Please design the robot's front wall, which carries the operator's fittings but no parcel. x is from the middle, z from the ground; the flat front face is at y = -225.

- **Outline:** corners at (±98, -225) and (±150, -173). Rims take its edges at z = 110 and 317, and cover its outside below z = 128 and above z = 287.
- **Posts:** front faces at y = -160, with 3 mm deep upright grooves at x = ±147 to ±150. On their inner faces (x = ±135) a rib 4 mm square stands flush with the front face, at z = 258 to 280. The shell comes down from above.
- **Lower rim:** M3 screws rise at (±114, -184).
- **Display:** 121 × 76 × 7, with a front 118.5 × 70.5 that stands 1 mm proud and shows through the wall, centre (25.5, 232.5); its rear clamp takes M3 screws at ±48, ±44.
- **Rocker switch:** 22 × 16 cut-out at (21.5, 153.5).
- **Charge jack, M8, and USB-C socket, 13 × 8:** at x = -80 and -61, z = 146.5, behind a sliding cover 47.4 × 69.5 × 2.5 that lifts 23.

Someone may lean on the upper rim with 200 N. The cover's knob may be pulled with 50 N. Showers happen. Ten yearly.

With this many fittings and ten shells a year, one printed piece is simpler than a bent sheet with parts glued on. I print it upright in PETG with a 2.5 mm wall.

Its side edges reach 2.7 mm into the posts' grooves. Two hooks, 20 mm high, slide down behind the posts' ribs and keep it from tilting forward when someone leans on it, and two lugs take the M3 screws from below. Once the rim above is off, two screws free the shell.

Four 9 mm bosses behind the window stand 2 mm beyond the display's back, which leaves room for foam under the clamp. The switch and the sockets sit in recesses 4 mm deep, which keeps the sockets clear of the cover and most of the switch out of the way of knocks. Their panels are 2 mm thick for the snap-in barbs.

The cover runs in raised guides, open at the top. The slot is 48 mm wide and 3 mm deep, and 3 mm lips hold the cover against a pull. A boss above takes the screw that stops it.

Rain runs into the guides from above, and under a level roof it could creep back to the sockets. The roofs of both recesses therefore fall 1 mm towards the front, by rising at the back, as the switch's bezel, 19 mm high, has only 1 mm to spare under the front edge. A closed bottom lip would hold water up to 3 mm deep, so it has two notches 4 mm wide. They reach back to the wall and 2 mm below the slot's floor, to z = 131.5, so that water behind the cover, which stands on that floor, gets out too. The sockets themselves have no seal, so the cover must stay down in a shower.

The display has an open gap of 0.25 mm all round, which a bead of neutral-cure silicone closes at assembly, laid round its edge from the front. The rocker has no seal either: a silicone rubber boot goes over its bezel, at most 1 mm thick at the edge to pass under the roof, and is stuck to the panel all round with the same silicone.

CAD program (CadQuery, mm):

```python
"""Front shell."""

import math
import cadquery as cq

gap, end_gap = 0.2, 0.4  # play between printed pieces, and at the ends of the long ones
axle_y = 135
shell_x = 150
wall = 2.5
side_y = 173  # where the straight sides end
end_y = 225
end_flat = 98  # half the width of the end's flat face
shell_z0, shell_z1 = 110, 317  # edges inside the rims' grooves
lug_along = 0.45
lug_in = 18
lug_t = 9
lug_h = 21
hook_z, hook_h, hook_t, hook_rib = 268, 20, 5, 4  # each end shell's hooks slide down over a rib on its two posts
upper_crease = 312
post_w = 50
post_x0 = 135
post_groove = 3
post_y1 = axle_y + post_w / 2
face_y = -end_y
display_at = (25.5, 232.5)
window = (119, 71)
display_t = 7
clamp_screws = (48, 44)
display_foam_gap = 2
recess_at, recess_size, recess_depth = (21.5, 150.5), (47, 27), 4
switch_at = (21.5, 153.5)
switch_cut = (22, 16)
panel_t = 2
hatch_x, hatch_w, hatch_z0, hatch_z1, hatch_t, hatch_travel = -70.5, 47.4, 133.5, 203, 2.5, 23
guide_w, guide_z0, guide_proud, guide_lip = 55, 128.5, 5, 3
notch_x, notch_w, notch_deep = 15, 4, 2  # two notches in the bottom lip let water out, from under the hatch too
stop_washer_d = 8
hatch_stop_at = (-58.5, hatch_z1 + hatch_travel + stop_washer_d / 2)
port_z, port_size, port_depth, jack_x, service_x = 146.5, (40, 19), 4, -80, -61
roof_fall = 1  # the recesses' roofs fall towards the front, where rain drips off


def end_line(out, start):
    """The front end of the octagon, from the right side round to the left."""
    turn = math.atan2(shell_x - end_flat, end_y - side_y)
    half = [(shell_x + out, -start),
            (shell_x + out, -(side_y + out * math.tan(turn / 2))),
            (end_flat + out * math.tan((math.pi / 2 - turn) / 2), -(end_y + out))]
    return half + [(-x, y) for x, y in reversed(half)]


def on_face(spot, depth=0):
    """A workplane on the front face, looking out of it."""
    return cq.Workplane("XZ", origin=(spot[0], face_y + depth, spot[1]))


def block(x0, x1, y0, y1, z0, z1):
    return cq.Workplane("XY", origin=((x0 + x1) / 2, (y0 + y1) / 2, (z0 + z1) / 2)).box(abs(x1 - x0), abs(y1 - y0), abs(z1 - z0))


def insert_holes(places, thread, length, way=1):
    """For the shop's stock of heat-set inserts, whose hole is 1 over the thread."""
    return places.circle((thread + 1) / 2).extrude(way * (length + 1.5))


# The wall, with tongues for the posts' grooves
tongue_y = post_y1 - post_groove + 0.3
outline = end_line(0, tongue_y) + end_line(-wall, tongue_y)[::-1]
shell = cq.Workplane("XY", origin=(0, 0, shell_z0)).polyline(outline).close().extrude(shell_z1 - shell_z0)
shell = shell.cut(block(-shell_x, shell_x, -axle_y, -(post_y1 + gap), upper_crease - gap, shell_z1))

# Lugs for the lower rim
reach = lug_in - 1
facet_x, facet_y = shell_x - end_flat, end_y - side_y
lug = (
    cq.Workplane("XZ")
    .polyline([(-5, 0), (reach, 0), (reach, lug_h), (5, lug_t), (-5, lug_t)]).close()
    .extrude(5, both=True)
    .cut(insert_holes(cq.Workplane("XY"), 3, 6))
    .translate((-lug_in, 0, 0))
    .rotate((0, 0, 0), (0, 0, 1), -math.degrees(math.atan2(facet_x, facet_y)))
    .translate((shell_x - lug_along * facet_x, -(side_y + lug_along * facet_y), shell_z0))
)
shell = shell.union(lug).union(lug.mirror("YZ"))

# Hooks for the posts
near, catch, rib_x = post_y1 + end_gap, post_y1 - hook_rib - 0.3, post_x0 - hook_rib - end_gap
hook_line = [
    (shell_x - 1, near), (rib_x, near), (rib_x, catch), (post_x0 - end_gap, catch),
    (post_x0 - end_gap, catch - hook_t), (rib_x - hook_t, catch - hook_t),
    (rib_x - hook_t, near + 2), (rib_x - hook_t + 3, near + hook_t),
    (shell_x - 7, near + hook_t), (shell_x - 1, near + hook_t + 6),
]
hook = (
    cq.Workplane("XY", origin=(0, 0, hook_z - hook_h / 2))
    .polyline([(x, -y) for x, y in hook_line]).close()
    .extrude(hook_h)
)
shell = shell.union(hook).union(hook.mirror("YZ"))

# Display window and the bosses for its clamp
shell = shell.cut(on_face(display_at).rect(*window).extrude(-wall).edges("|Y").fillet(1.5))
clamp = on_face(display_at, wall + display_t + display_foam_gap).rarray(2 * clamp_screws[0], 2 * clamp_screws[1], 2, 2)
shell = shell.union(clamp.circle(9 / 2).extrude(display_t + display_foam_gap))
shell = shell.cut(insert_holes(clamp, 3, 6))

# Recesses for the switch and the ports
for spot, (w, h), depth in ((recess_at, recess_size, recess_depth), ((hatch_x, port_z), port_size, port_depth)):
    shell = shell.union(on_face(spot).rect(w + 5, h + 5).extrude(-(depth + panel_t)))
    low, high = spot[1] - h / 2, spot[1] + h / 2
    recess = [(face_y, low), (face_y + depth, low), (face_y + depth, high + roof_fall), (face_y, high)]
    shell = shell.cut(cq.Workplane("YZ", origin=(spot[0], 0, 0)).polyline(recess).close().extrude(w / 2, both=True))
shell = shell.cut(on_face(switch_at, recess_depth).rect(switch_cut[0] + gap, switch_cut[1] + gap).extrude(-panel_t))
shell = shell.cut(on_face((jack_x, port_z), port_depth).circle(8.3 / 2).extrude(-panel_t))
shell = shell.cut(on_face((service_x, port_z), port_depth).rect(13 + gap, 8 + gap).extrude(-panel_t))

# Raised guides, open at the top, in which the hatch slides
slot = hatch_w / 2 + 0.3
guides = (
    block(hatch_x - guide_w / 2, hatch_x + guide_w / 2, face_y, face_y - guide_proud, guide_z0, hatch_z1)
    .faces("<Y").edges("not >Z").chamfer(1.5)
    .cut(block(hatch_x - slot, hatch_x + slot, face_y, face_y - hatch_t - 0.5, hatch_z0, hatch_z1))
    .cut(block(hatch_x - slot + guide_lip, hatch_x + slot - guide_lip, face_y, face_y - guide_proud, hatch_z0 + guide_lip, hatch_z1))
)
for x in (hatch_x - notch_x, hatch_x + notch_x):
    guides = guides.cut(block(x - notch_w / 2, x + notch_w / 2, face_y, face_y - guide_proud, hatch_z0 - notch_deep, hatch_z0 + guide_lip))
shell = shell.union(guides)

shell = shell.union(on_face(hatch_stop_at).circle(10 / 2).extrude(-9))
shell = shell.cut(insert_holes(on_face(hatch_stop_at), 4, 6, way=-1))

result = shell
```
